A speed governor has two steel weights of 0.5 g on a fan that runs at 2,000 rpm, and each weight hangs on one spring of this kind. With the fan's axis as datum, the spring lies on a line 1.85 mm off it: the fan's pad supports it from 3.9 to 2.4 mm on one side of the middle, the weight's pad begins 2.4 mm on the other side, and both give at least 1.5 mm of height. The weight's centre lies over the middle, 3.04 mm from the axis, and should move out 0.25 mm and touch its drum at about 1,600 rpm; two per box make 24 a year.

At 1,600 rpm, or 168 rad/s, the weight touches the drum with its centre 3.29 mm from the axis and pulls outward with 0.0005 x 168² x 0.00329 = 0.046 N. For 0.25 mm of travel, the spring must give about 0.19 N/mm.

The pull acts over the middle of the free length, so a flat leaf bends into an S and the weight moves out without tilting. The free length is 4.8 mm. A leaf 1.5 mm high and 0.05 mm thick then has a stiffness of 12 EI / L³ = 0.19 N/mm. The bending stress is about 180 MPa, low for hard phosphor bronze, which also takes solder and can be bent a little to set the speed.

Another 1.5 mm at each end lies on the pads, which makes 7.8 mm in all. The outline is cut by laser from hard strip, so the thickness, which counts with its third power, comes from the rolling mill. The corners are rounded by 0.2 mm.

CAD program (CadQuery, mm):

```python
"""Fly spring, lying flat: X runs along it from its end on the fan's pad, and Z points away from the fan's axis.

The fan's axis is parallel to Y, at X = 3.9 and Z = -1.85.
"""

import cadquery as cq

FLY_PADS = (2.4, 3.9)
FLY_LEAF = (1.5, 0.05)

length, high, thick = (2 * FLY_PADS[1], *FLY_LEAF)

result = (
    cq.Workplane("XY")
    .box(length, high, thick, centered=(False, True, False))
    .edges("|Z")
    .fillet(0.2)
)
```
